The thin walls of a square stainless cleaner tank would bow outwards at the top when it is full. Four of these parts make a stiff frame round the outside of the rim.

- Datums: the rim, and the outer face of one wall.
- The tank is 768 mm square outside, with 3 mm walls of 316L stainless steel. Two opposite corners are folded, with a 7 mm outside radius; the other two are square.
- The frame must be continuous at the corners.
- Brim-full, the bath pushes the rim outwards with up to 0.0089 × 756 / 6 = 1.12 N per mm of its length.
- A deck lies 6 mm above the rim. The gap must stay open, as an overfilled bath escapes through it.
- There is 60 mm of room outwards.
- Alkaline cleaner at 15 to 50 °C runs over it.
- 80 a year.

Stock angle puts metal where this load needs it. One leg lies flat and stands out from the wall, which makes it stiff against the outward push. The other lies down the wall and gives a long edge to weld. It is 316L, like the tank, so the welds and the cleaner cause no trouble. Sawing is all the shaping it needs.

Joined at the corners, each side acts as a beam held at both ends: 1.12 × 768² / 12 = 55,000 N·mm. A 25 x 25 x 3 mm angle has a section modulus of 465 mm³ in that direction, so it sees 118 MPa, against a yield of about 170. With 20 mm legs it would see 190 MPa.

Both ends are mitred at 45°, from 768 mm long at the wall to 818 mm at the outer edge, so four equal pieces close the frame. At the two folded corners a gap of up to 2.9 mm is left behind the mitre.

The flat leg is level with the rim, so the 6 mm gap under the deck stays open.

The model, in OpenSCAD:

```openscad
// Rim angle. One side of a mitred frame round the steel tank, whose wall is y = 0.
// Drawn upside down: the rim is z = 0, and z runs down the wall.

$fn = 96;

TANK = 762;
STEEL = 3;
RIM = 25;  // an angle stiffens the steel tank's rim
RIM_L = TANK + 2 * STEEL;

eps = 0.1;

// Along x, its heel on the axis, its ends mitred at 45 degrees.
module angle_bar(leg, wall, length) {
    difference() {
        linear_extrude(leg)
            polygon([
                [-length / 2, 0],
                [length / 2, 0],
                [length / 2 + leg, leg],
                [-length / 2 - leg, leg]
            ]);
        translate([-length / 2 - leg - eps, wall, wall])
            cube([length + 2 * (leg + eps), leg, leg]);
    }
}

angle_bar(RIM, STEEL, RIM_L);
```
